A simulator's cabin hangs in two welded hoops of 60 × 40 × 4 mm box section, 60 mm deep in the plane of the hoop. Each hoop has an upright on either side, a level beam at top and bottom, and a sloping length at each corner. This is the sloping length.

Datum: the cabin's centre; y sideways, z up; middle lines.

- It meets the upright at (695, 327) and the level beam at (340, 873), in even mitres.
- The cabin's skin lies on its outer face and is screwed down with M6 at 69, 329 and 603 mm from the upright's joint. The inside can't be reached.
- Four of these share 720 kg, and the cabin turns over about the y axis.
- The frame is painted and stays indoors.
- 96 a year.

The section is given by the hoop, so the work lies in length, mitres and holes. The middle line is 651 mm long and leans 33° from the upright. Half of that, 16.5°, is the lower mitre. The upper joint turns through 57°, so its mitre is 28.5°. With equal cuts on both tubes the walls meet all round.

Each tube carries 720 × 9.81 / 4 = 1.8 kN, 355 mm out from the upright. Treated as a cantilever that is 0.63 kN m, or about 58 MPa on the 60 mm depth. At a quarter turn the weight acts across the hoop, over the full 651 mm. Without help from the skin that is 1.15 kN m, or about 137 MPa on the 40 mm depth. S355 yields at 355 MPa, so the tube holds.

The welds are less sure: every turn reverses their load, and a stronger steel doesn't make them last longer. The mitres must be welded through the full wall, and their fatigue life worked out for the frame with its skin on, before anyone rides.

The three 9 mm holes go through the outer wall only and take blind rivet nuts, as no hand reaches inside. A saw and a drill make the whole part.

CAD program (FreeCAD, mm):

```python
"""Hoop slope, drawn along x about the middle of its length: the upright's end at -x, the outer face at +y."""

import math
import FreeCAD as App
import Part
from FreeCAD import Vector

SHEET_T = 3.04
RIVET_HOLE = 9
HUB_Y = 725
CORNERS = [(1012, 0), (830, 560), (355, 911)]  # x, z of the ten-sided outline
RIM_Y = 357
HUB_FACE = (174, 730, 334)
HOOP_TOP, HOOP_SCREWS = 903, (0.12, 0.5, 0.9)
HOOP_W, HOOP_H, HOOP_WALL = 60, 40, 4


def sides(points):
    return list(zip(points, [*points[1:], points[0]]))


def between(a, b, share):
    return tuple(u + (v - u) * share for u, v in zip(a, b))


def inset(points, by):
    """The outline with its edges moved inward, each by its own amount."""
    hand = math.copysign(1, sum(a[0] * b[1] - b[0] * a[1] for a, b in sides(points)))
    lines = []
    for (a, b), move in zip(sides(points), by):
        nx, ny = hand * (a[1] - b[1]) / math.dist(a, b), hand * (b[0] - a[0]) / math.dist(a, b)
        lines.append((nx, ny, nx * a[0] + ny * a[1] + move))
    return [((c * e - b * f) / (a * e - b * d), (a * f - c * d) / (a * e - b * d)) for (a, b, c), (d, e, f) in zip([lines[-1], *lines], lines)]


def rounded_bar(length, w, h, r):
    """A bar along x, centred on the origin, with its long edges rounded."""
    bar = Part.makeBox(length, w, h, Vector(-length / 2, -w / 2, -h / 2))
    return bar.makeFillet(r, [e for e in bar.Edges if e.BoundBox.XLength > length / 2])


def tube_stock(w, h, wall, length, start, end):
    """A sawn length of box section along x; start, end: mitres."""
    stock = length + 2 * w
    tube = rounded_bar(stock, w, h, 1.5 * wall).cut(
        rounded_bar(stock, w - 2 * wall, h - 2 * wall, 0.5 * wall))
    lean_start = w * math.tan(math.radians(start))
    lean_end = w * math.tan(math.radians(end))
    sawn = Part.Face(Part.makePolygon([
        Vector(-length / 2 - lean_start, -w, -h),
        Vector(length / 2 - lean_end, -w, -h),
        Vector(length / 2 + lean_end, w, -h),
        Vector(-length / 2 + lean_start, w, -h),
        Vector(-length / 2 - lean_start, -w, -h),
    ])).extrude(Vector(0, 0, 2 * h))
    return tube.common(sawn)


# y (outward), z of the crown's lower and upper edges
HUB = HUB_FACE[1:]
EAVE = (RIM_Y, CORNERS[2][1] - SHEET_T)


def hoop_line():
    """The middle line of a quarter hoop (y, z), and the mitres at its two corners."""
    quarter = [(0, 0), (HUB[0], 0), HUB, EAVE, (0, EAVE[1])]
    line = inset(quarter, [0, HUB[0] - HUB_Y + HOOP_W / 2, SHEET_T + HOOP_W / 2, EAVE[1] - HOOP_TOP + HOOP_W / 2, 0])[2:4]
    lean = math.degrees(math.atan2(HUB[0] - EAVE[0], EAVE[1] - HUB[1]))
    return line, lean / 2, 45 - lean / 2


(HOOP_KNEE, HOOP_EAVE), KNEE_MITRE, EAVE_MITRE = hoop_line()
HOOP_LENGTH = math.dist(HOOP_KNEE, HOOP_EAVE)

part = tube_stock(HOOP_W, HOOP_H, HOOP_WALL, HOOP_LENGTH, -KNEE_MITRE, EAVE_MITRE)

# rivet holes through the outer wall, spaced along the crown
middle = Vector(*between(HOOP_KNEE, HOOP_EAVE, 0.5), 0)
along = Vector(*HOOP_EAVE, 0).sub(Vector(*HOOP_KNEE, 0)).normalize()
for share in HOOP_SCREWS:
    x = (Vector(*between(HUB, EAVE, share), 0) - middle).dot(along)
    y = HOOP_W / 2 + SHEET_T
    part = part.cut(Part.makeCylinder(RIVET_HOLE / 2, 24, Vector(x, y - 12, 0), Vector(0, 1, 0)))

result = part
Part.show(result)
```
